This is the open-topped housing of a sealed battery cell. Heights are from its underside.

- Contents: a wrapped block 170.8 x 55.2 mm that thickens by about 2 mm in use. Below it, a flat sheet 169 x 55 x 0.5 mm lies on the floor.
- Lid: its rim, 173.8 x 59.8 mm with 3 mm corners, rests on the housing at 137.4 mm and finishes flush outside. A step on it, 172.0 x 58.2 mm with 2.3 mm corners, reaches 1.2 mm down inside.
- The lid is aluminium 3003, and the joint must stay gas-tight for 15 years.
- Neighbouring cells and end plates hold the broad faces, also against the gas. Nothing supports the narrow ones.
- Gas may reach 1.4 MPa before a relief opens. The housing may bulge then, but not tear.
- Heat leaves through the base.
- 2,000,000 a year, at low cost.

A can drawn from one blank has no seam except the lid's. Aluminium 3003 draws well, conducts heat and welds to a lid of the same alloy. At this volume the press tools pay.

The base keeps the blank's 1.0 mm. Ironing thins the broad walls to 0.7 mm and the narrow ones to 0.8 mm. That leaves a room of 172.2 x 58.4 mm: 3.2 mm free for the block to thicken, and 0.1 mm a side round the lid's step.

With the broad walls held, the narrow wall is the weak one. At 1.4 MPa and a yield of 145 MPa it bulges to a radius of 145 x 0.8 / 1.4 = 83 mm. Over its 58.4 mm width that is about 2% stretch, which a burst test must confirm.

The floor's inside radius is 1.5 mm. The sheet ends 1.6 mm from the narrow walls and 1.7 mm from the broad ones, so it lies flat.

CAD program (CadQuery, mm):

```python
"""Can."""

import cadquery as cq

WIDTH, DEPTH, HEIGHT = 174, 60, 140
FILM = 0.1
PATCH_T = 0.5
WALL, END_WALL, BASE_T, FLOOR_R = 0.7, 0.8, 1, 1.5  # the walls are ironed down from the base's thickness
CAN_R, BASE_R = 3, 1.8
CAN_W, CAN_D = WIDTH - 2 * FILM, DEPTH - 2 * FILM
ROOM_W, ROOM_D, ROOM_R = CAN_W - 2 * END_WALL, CAN_D - 2 * WALL, CAN_R - WALL
CAN_Z, LID_TOP = 2 * FILM, HEIGHT - PATCH_T - FILM
LID_T = 3
STEP = 1.2
LID_Z = LID_TOP - LID_T
CAN_H = LID_Z + STEP - CAN_Z


can_form = (
    cq.Workplane("XY")
    .box(CAN_W, CAN_D, CAN_H, centered=(True, True, False))
    .edges("|Z")
    .fillet(CAN_R)
    .faces("<Z")
    .edges()
    .fillet(BASE_R)
)

can_room = (
    cq.Workplane("XY", origin=(0, 0, BASE_T))
    .box(ROOM_W, ROOM_D, CAN_H - BASE_T, centered=(True, True, False))
    .edges("|Z")
    .fillet(ROOM_R)
    .faces("<Z")
    .edges()
    .fillet(FLOOR_R)
)

result = can_form.cut(can_room)
```
